In a tendon-driven robotic finger, the first link has a left half that turns on an upright pin in the palm, and this is the right half that closes it; 100 are needed a year. From the link's centre (x to the fingertip, y to the back, z across) three 2.98 mm sleeves, 8.2 mm long, stand at (−4.5, 0), (4.5, 0) and (−1, −6.5); the first is bare, and the left half's boss round it ends at z 0; the second carries 7 mm bearings out to z 2.25, the third 6 mm bearings out to z 3, and a 0.6 mm tendon with up to 56 N comes in at y −3.2 ± 0.8, from z 3.15 at x −13 to z 2.3 at x −1. The left half's hub fills the link's width behind x −8.8. The next link lies 22 mm ahead and rolls through 90° on a 6.5 mm radius about the second sleeve, with module 1 teeth, 73 N on this side's track and a beaded 2 mm cord at y 4.1, z 4.2 pulling the two together.

Only the front end moves against another link, so only that end gets a cam, teeth and a side wall. The back is cut square at x −8.4, 0.4 mm short of the face of the left half's hub. The sleeves already fix the plate, and a powder print can come out 0.2 mm long: with its back flush with the hub, such a plate will not go on to its sleeves. The 0.4 mm is enough even if plate and hub both come out long.

The plate is 4 mm thick, from z 2 to z 6, powder printed in PA12. The three sleeve seats are reamed to 3 mm, so the sleeves align the halves.

The tendon comes in wide and at a slant. A lane open toward the palm clears it, widening from z 2 near the front to z 3.4 at the back edge. The third sleeve's bearings stand further out to meet the strand, so their recess reaches z 3.25.

Small bosses bear on the bearings' inner rings only. Round the first sleeve, which has no bearing, the boss runs on to z 0 and meets the left half's. On the tendon's side, 0.3 mm of room is left round the outer rings, half the tendon's thickness. Hexagonal pockets, 1.85 mm deep, take M2 nuts or heads. The cord's bead sits in a 3.4 mm hole, behind a throat with a 1.1 mm slit.

The part in CadQuery (millimetres):

```python
"""Root plate."""

import math
import cadquery as cq

CAM_R = 6.5
CAM_X = 4.5  # cam centres, each side of the phalanx's middle
HALF = CAM_X + CAM_R
GAP, PLATE = 4, 4
SIDE = GAP / 2 + PLATE
RAIL, WAIST = 7, 6.6  # height of the back at the far end and the middle
KEEPER, KEEPER_BOSS = (-1, -6.5), 3.6
AXLES = [(-CAM_X, 0), (CAM_X, 0), KEEPER]
TEETH, ADDENDUM, DEDENDUM, BACKLASH, TOOTH_W = 13, 0.8, 1, 0.15, 1.3  # module 1
PLAY = 0.25
TRACK_W = 3  # each of a joint's two cam tracks carries 56 N at rated torque and 73 N at peak: a Hertz pressure of 43 and 49 MPa
TRACK_EDGE = GAP / 2 + TOOTH_W + PLAY + TRACK_W
LOBE_R, LOBE_FOOT, LOBE_FACE, WALL_SLOPE = 8.8, 4, 8, 80  # the side wall that guides the next phalanx stands proud of the plate
LOBE_ARC = 102  # degrees: the side wall
NUT_AF, NUT_DEEP = 4 + PLAY, 1.85  # for an ISO 4032 M2 nut or an ISO 7045 M2 head
BEAD, BEAD_D, CORD_D, CORD_Z = (2.1, 4.1), 3.4, 2, 4.2
THROAT_L, THROAT_SLIT = 3.6, 1.1  # each bead bears on a throat that closes round its cord
ROOT_BACK = -8.8  # the face of the left half's hub
BACK_PLAY = 0.4  # from that face to this plate's back: plate and hub can each come out 0.2 long
FINGER_PIVOT = -13
TENDON_D = 0.6  # braided UHMWPE, breaking load 500 N
PIN_SEAT = 3.05
PULLEY_BEARING = (3, 7, 2)  # 683, static rating 130 N; 106 N at peak torque
KEEPER_BEARING = (3, 6, 2)  # MR63, static rating 74 N; 66 N at peak torque
PULLEY_R, KEEPER_R = (PULLEY_BEARING[1] + TENDON_D) / 2, (KEEPER_BEARING[1] + TENDON_D) / 2
SLEEVE_SEAT = 3
SLEEVE_L = 8.2
RING_BOSS = 4.4
RING_GAP = 0.3
PULLEY_SPACER, ROOT_SPACER = (0.5, 7.2, SLEEVE_L), (2, 7.2, SLEEVE_L)
LARGE_PULLEY, SMALL_PULLEY = (PULLEY_R, 8.4, PIN_SEAT), (2.5, 5.8, PIN_SEAT)  # tendon radius, outside diameter, bore; greased, on the five base pins
SLOT_W = 3.6
PIVOT_OFFSET = (LARGE_PULLEY[0] - SMALL_PULLEY[0]) / 2  # a finger's pin stands off its middle, so that both strands run in at 4 degrees
LANE_END = 8
LEVEL = KEEPER[1] + KEEPER_R


def polar(radius, degrees, centre=(0, 0)):
    return (centre[0] + radius * math.cos(math.radians(degrees)), centre[1] + radius * math.sin(math.radians(degrees)))


def block(x0, x1, y0, y1, z0, z1):
    return cq.Workplane("XY", origin=(x0, y0, z0)).box(x1 - x0, y1 - y0, z1 - z0, centered=False)


def rod(d, at, z, length):
    return cq.Workplane("XY", origin=(at[0], at[1], z)).circle(d / 2).extrude(length)


def swept(profile, start, arc):
    """A section (radius, z) turned about z through an arc, from the angle start."""
    body = cq.Workplane("XZ").polyline(profile).close().revolve(arc, (0, 0, 0), (0, 1, 0))
    return body.rotate((0, 0, 0), (0, 0, 1), start)


def sector(inner, outer, start, end, height):
    """A piece of a ring on z = 0, between two angles."""
    return swept([(inner, 0), (outer, 0), (outer, height), (inner, height)], start, end - start)


def tooth(teeth, pitch_r, tip_r, foot_r, backlash):
    """One involute tooth of 20 degrees, pointing along x from the wheel's centre."""
    base = pitch_r * math.cos(math.radians(20))
    involute = lambda r: math.tan(math.acos(base / r)) - math.acos(base / r)
    half = lambda r: math.degrees(math.pi / (2 * teeth) - backlash / (2 * pitch_r) + involute(pitch_r) - involute(r))
    flanks = [[polar(r, s * half(r)) for r in (base, pitch_r, tip_r)] for s in (1, -1)]
    return (
        cq.Workplane("XY", origin=(0, 0, GAP / 2))
        .moveTo(*flanks[0][0])
        .threePointArc(flanks[0][1], flanks[0][2])
        .lineTo(*flanks[1][2])
        .threePointArc(flanks[1][1], flanks[1][0])
        .lineTo(*polar(foot_r, -half(base)))
        .lineTo(*polar(foot_r, half(base)))
        .close()
        .extrude(TOOTH_W)
    )


def throat(length):
    """A cord's way along x from its bead. The cord is stretched thin to pass the slit."""
    plane = cq.Workplane("YZ", origin=(BEAD[0], BEAD[1], CORD_Z))
    slit = plane.center(0, SIDE / 2).rect(THROAT_SLIT, SIDE).extrude(length)
    return cq.Workplane("YZ", origin=(BEAD[0], BEAD[1], CORD_Z)).circle(CORD_D / 2).extrude(length).union(slit)


def cord_channel():
    """A ligament's channel from its bead to the end of the plate. A lip keeps the cord in; the mouth flares for the bent joint."""
    low, high, start = BEAD[1] - CORD_D / 2 - 0.05, BEAD[1] + CORD_D / 2 + 0.05, BEAD[0] + THROAT_L
    corners = [(start, low), (HALF - 3.5, low), (HALF + 1, low - 2.3), (HALF + 1, high), (start, high)]
    floor = CORD_Z - CORD_D / 2 - 0.05
    channel = cq.Workplane("XY", origin=(0, 0, floor)).polyline(corners).close().extrude(SIDE - floor)
    return channel.cut(block(0, 2 * HALF, high - 0.7, high, SIDE - 0.8, SIDE))


def ring_face(spacer, bearing):
    """From the middle of an axle to the outer face of its bearings."""
    return spacer[0] / 2 + bearing[2]


# From inside out: teeth, cam track, side wall.
# only this plate is cut back: the left half is its mirror image, and joins the hub at ROOT_BACK
back = ROOT_BACK + BACK_PLAY
centre = AXLES[1]
plate = (
    cq.Workplane("XY", origin=(0, 0, GAP / 2))
    .moveTo(HALF - 0.6, RAIL)
    .lineTo(HALF, RAIL - 0.6)
    .lineTo(HALF, 0)
    .threePointArc(polar(CAM_R, -45, centre), (CAM_X, -CAM_R))
    .lineTo(back, -CAM_R)
    .lineTo(back, WAIST)
    .lineTo(CAM_X + 2, WAIST)
    .close()
    .extrude(PLATE)
    .union(rod(2 * KEEPER_BOSS, KEEPER, GAP / 2, PLATE))
)

# teeth
x, y = CAM_X + 4.3, 1.9
clearance = block(x - 4, x + 4, y - 10, y, GAP / 2, GAP / 2 + TOOTH_W + PLAY)
plate = plate.cut(clearance.cut(rod(2 * (CAM_R - DEDENDUM), centre, 0, SIDE)))
one_tooth = tooth(TEETH, CAM_R, CAM_R + ADDENDUM, CAM_R - DEDENDUM - 0.5, BACKLASH)
for k in range(3):
    turned = one_tooth.rotate((0, 0, 0), (0, 0, 1), (k - 2.25) * 360 / TEETH)
    plate = plate.union(turned.translate((CAM_X, 0, 0)))

# the track's outer part, and the side wall
flare = (LOBE_R - CAM_R) / math.tan(math.radians(WALL_SLOPE))
crest = [(LOBE_R, LOBE_FACE - 0.3), (LOBE_R - 0.3, LOBE_FACE), (LOBE_FOOT + 1.5, LOBE_FACE), (LOBE_FOOT, SIDE)]
track = [(CAM_R, SIDE), (CAM_R, TRACK_EDGE + 0.2), (LOBE_R, TRACK_EDGE + 0.2 + flare)]
plate = plate.union(swept(crest + track, -LOBE_ARC, LOBE_ARC).translate((CAM_X, 0, 0)))

# the lane in which a strand runs in from the pivot's pulley; at the pivot its wall guards the pulley's rim
lane = (
    cq.Workplane("XZ", origin=(0, LEVEL + SLOT_W / 2, 0))
    .polyline([(FINGER_PIVOT, 1.5), (LANE_END, 1.5), (LANE_END, GAP / 2), (FINGER_PIVOT, SMALL_PULLEY[1] / 2 + PIVOT_OFFSET + PLAY)])
    .close()
    .extrude(HALF)
)
plate = plate.cut(lane)

# the keeper's recess is open toward the palm
recess = sector(SLEEVE_SEAT / 2, KEEPER_BOSS + RING_GAP, 180, 360, ring_face(ROOT_SPACER, KEEPER_BEARING) + PLAY)
plate = plate.cut(recess.translate((KEEPER[0], KEEPER[1], 0)))

# the outer ring runs in a recess too narrow for the tendon; a boss bears on the inner ring or, round a bare sleeve, on the other plate's boss
plate = plate.union(rod(RING_BOSS, AXLES[0], 0, SIDE - NUT_DEEP))
for at, spacer, bearing in [(AXLES[1], PULLEY_SPACER, PULLEY_BEARING), (KEEPER, ROOT_SPACER, KEEPER_BEARING)]:
    face = ring_face(spacer, bearing)
    plate = plate.cut(rod(bearing[1] + 2 * RING_GAP, at, 0, face + PLAY))
    plate = plate.union(rod(RING_BOSS, at, face, SIDE - NUT_DEEP - face))

plate = plate.cut(cq.Workplane("XY").pushPoints(AXLES).circle(SLEEVE_SEAT / 2).extrude(LOBE_FACE))
plate = plate.cut(cord_channel()).cut(throat(THROAT_L))
plate = plate.cut(cq.Workplane("XY").pushPoints([BEAD, (-BEAD[0], BEAD[1])]).circle(BEAD_D / 2).extrude(LOBE_FACE))

# each pocket takes a nut or a head
pockets = (
    cq.Workplane("XY", origin=(0, 0, SIDE))
    .pushPoints(AXLES)
    .polygon(6, NUT_AF / math.cos(math.radians(30)))
    .extrude(-NUT_DEEP)
)
result = plate.cut(pockets)
```
